The lug takes a hip actuator's output down to the hinge of the thigh lever. Datum: hip axis at the actuator's inner face; y up, z outward.

At the top it bolts to a carrier with six M3 threads on radius 12 and three 4 mm pins on radius 11 that reach down to z = 4. It must clamp the bearing's inner ring at z = 7. A magnet ring, bore 33.1, sits round it at z = 5.5. A cover fills z = 0 to 1.5. The drum above has its floor at z = 6 out to radius 40.2. Stop pads expect the lug's edges 10 mm either side of its centre line.

The hinge axis runs fore and aft at y = -56, z = 14. The lever's knuckle there is 13.6 wide and 9 across, on a 4 mm pin, and stops on a floor 4.8 above the axis.

Peak: 21 N m, as 66 N fore or aft at y = -319, z = -58. Worn outdoors; 6,000 a year.

Under the drum only z = 1.5 to 6 is free, so the lug is a 4 mm plate, 20 wide for the stop pads. Just below the disc it bends at 66 × 302 mm = 19.9 N m; over 4 × 20² / 6 = 267 mm³ that is 75 MPa. The inboard load adds about 44 MPa of twist. I expect the peak at the fork's root, some 190 MPa, still to be tested. That settles 7075, anodised.

The plate can crank outward only past the drum's edge, so its outer face bends 41 mm below the axis and runs into a 9 mm hinge barrel. Crank and barrel are one constant section, so I saw slices from an extruded profile and mill the outline.

The hinge is 30 mm long, which leaves 8 mm ears for two lined bushes. The fork is 13.9 wide with 1.5 mm corner radii. At the top, a 33 mm boss rises to z = 7 to clamp the bearing and centre the magnet ring. The screws are countersunk under the cover.

The model, in build123d:

```python
"""Output lug."""

import math
from build123d import *

CLEAR = {2: 2.2, 3: 3.4, 4: 4.5, 5: 5.5}  # ISO 273
SINK = {3: 6.72, 4: 8.96}  # ISO 10642 heads
LEAD_IN = 0.3  # at the mouth of a seat
SPREAD_DROP, SPREAD_OUT = 56, 14  # the spread hinge, from the hip axis and the inner face
CAP_TOP = 44.5
SKIN = 1.5
MAIN_BEARING_Z = 7
NEEDLE_CUP = (4, 8, 8)
MODULE = 0.5
PLANET_TEETH = 34
RING_TEETH = 78
ORBIT = MODULE * (RING_TEETH - PLANET_TEETH) / 2
CLAMP_D = 33
PLANETS = (90, 210, 330)
FLANGE_R = 12
LUG_W, LUG_T, LUG_BEND, LUG_KNEE, HINGE_L, BARREL_D, KNUCKLE_L = 20, 4, 42, 51, 30, 9, 13.6  # the outer face is cranked at the bend and the inner one at the knee
BUSH_D = 5.5
FORK_FLOOR = 4.8
FORK_PLAY = 0.3
FORK_R = 1.5


def polar(r, angle, centre=(0, 0)):
    return (centre[0] + r * math.cos(math.radians(angle)), centre[1] + r * math.sin(math.radians(angle)))


DOWN, UP = (0, 0, -1), (0, 0, 1)


def hole(at, along, d, depth, **more):
    """A drilled hole; more: countersink (its diameter), ream (the finished size)."""
    return {"at": tuple(at), "along": tuple(along), "d": d, "depth": depth, **more}


def lead_in(at, along, size, depth=1):
    """The countersunk mouth of a seat."""
    return hole(at, along, round(size - 0.2, 1), depth, countersink=round(size + 2 * LEAD_IN, 1))


def reamed(at, along, size, depth):
    return {**lead_in(at, along, size, depth), "ream": size}


def bush_seat(at, along, size, length):
    """A bore for two bushes, with a lead-in at each end."""
    return [reamed(at, along, size, length + 1.5), lead_in(Vector(at) + length * Vector(along), -Vector(along), size)]


def drilled(holes):
    """What the drills, taps, reamers and countersinks take out."""
    cuts = []
    for h in holes:
        r, top = h["d"] / 2, h.get("ream", h.get("tap", h["d"])) / 2
        wide, sink = h.get("tap_depth", h["depth"] - 0.5), h.get("countersink", 0) / 2
        mouth = [(0, -0.3), (sink, -0.3), (sink, 0), (top, sink - top)] if sink else [(0, -0.3), (top, -0.3)]
        step = [(top, wide), (r, wide)] if top > r else []
        cuts.append(Plane(h["at"], z_dir=h["along"]) * revolved([*mouth, *step, (r, h["depth"]), (0, h["depth"] + 0.6 * r)]))
    return cuts


def profile(points, radii=None, plane=Plane.XY):
    """A closed outline, with a radius at each corner."""
    with BuildSketch(plane) as sketch:
        with BuildLine():
            Polyline(*points, close=True)
        make_face()
        for point, r in zip(points, radii or ()):
            if r:
                fillet(sketch.vertices().sort_by_distance(point)[0], r)
    return sketch.sketch


def revolved(points, radii=None):
    """A section (radius, height) turned about z."""
    with BuildPart() as part:
        revolve(profile(points, radii, Plane.XZ), Axis.Z)
    return part.part


def tube(bore, outside, z0, z1):
    return revolved([(bore / 2, z0), (outside / 2, z0), (outside / 2, z1), (bore / 2, z1)])


FLANGE_SCREWS = [polar(FLANGE_R, 60 * k) for k in range(6)]
PIN_FIT = NEEDLE_CUP[0] + 0.02
LUG_SLOPE = math.degrees(math.atan2(SPREAD_OUT - SKIN - LUG_T / 2, SPREAD_DROP - LUG_BEND))
LUG_PINS = [polar(ORBIT, a) for a in PLANETS]
LUG_SCREW_HOLES = [hole((x, y, SKIN), UP, CLEAR[3], 6, countersink=SINK[3]) for x, y in FLANGE_SCREWS]
LUG_PIN_HOLES = [hole((x, y, SKIN), UP, NEEDLE_CUP[0] - 0.2, 6.5, ream=PIN_FIT) for x, y in LUG_PINS]
LUG_LEAD_INS = [lead_in((x, y, MAIN_BEARING_Z), DOWN, PIN_FIT) for x, y in LUG_PINS]
LUG_BORE = bush_seat((-HINGE_L / 2, -SPREAD_DROP, SPREAD_OUT), (1, 0, 0), BUSH_D, HINGE_L)


def lug_section(over=0.0):
    """The lug seen along the spread hinge (y, z); over: stock beyond the disc."""
    pin, knee, face = (-SPREAD_DROP, SPREAD_OUT), (-LUG_KNEE, SKIN), SKIN + LUG_T
    above = polar(LUG_T / 2 + 0.25, 90 - LUG_SLOPE, pin)
    bend = (above[0] + (above[1] - face) / math.tan(math.radians(LUG_SLOPE)), face)
    under = polar(BARREL_D / 2, math.degrees(math.atan2(knee[1] - pin[1], knee[0] - pin[0]) - math.acos(BARREL_D / 2 / math.dist(knee, pin))), pin)  # the inner face runs onto the barrel
    points = [(CLAMP_D / 2 + over, SKIN), (CLAMP_D / 2 + over, MAIN_BEARING_Z), (-CLAMP_D / 2 - over, MAIN_BEARING_Z), (-CLAMP_D / 2 - over - 0.5, face), bend, above, under, knee]
    with BuildSketch() as section:
        add(profile(points, [0, 0, 0, 0, 4, 0, 0, 6]))
        with Locations(pin):
            Circle(BARREL_D / 2)
    return section.sketch


def lug_outline(fork=True):
    """The lug seen along the hip axis."""
    end, flare = -SPREAD_DROP - BARREL_D / 2 - 1, -SPREAD_DROP + FORK_FLOOR
    half = [(LUG_W / 2, -5), (LUG_W / 2, -LUG_BEND - 1), (HINGE_L / 2, flare - 0.5), (HINGE_L / 2, end)]
    with BuildSketch() as outline:
        add(profile(half + [(-x, y) for x, y in half[::-1]], [0, 8, 2, 0, 0, 2, 8, 0]))
        Circle(CLAMP_D / 2)
        fillet(outline.vertices().filter_by(lambda v: -CLAMP_D / 2 < v.Y < -LUG_W / 2), 3.5)
        if fork:
            with Locations((0, flare)):
                RectangleRounded(KNUCKLE_L + FORK_PLAY, 2 * BARREL_D, FORK_R, align=(Align.CENTER, Align.MAX), mode=Mode.SUBTRACT)
    return outline.sketch


with BuildPart() as lug:
    extrude(Plane.YZ * lug_section(1), CLAMP_D, both=True)
    extrude(lug_outline(), CAP_TOP, dir=UP, mode=Mode.INTERSECT)
    add(tube(CLAMP_D, CLAMP_D + 12, SKIN + LUG_T, MAIN_BEARING_Z), mode=Mode.SUBTRACT)  # the boss clamps the bearing, and carries the sensor's ring
    add(drilled([*LUG_SCREW_HOLES, *LUG_PIN_HOLES, *LUG_LEAD_INS, *LUG_BORE]), mode=Mode.SUBTRACT)

result = lug.part
```
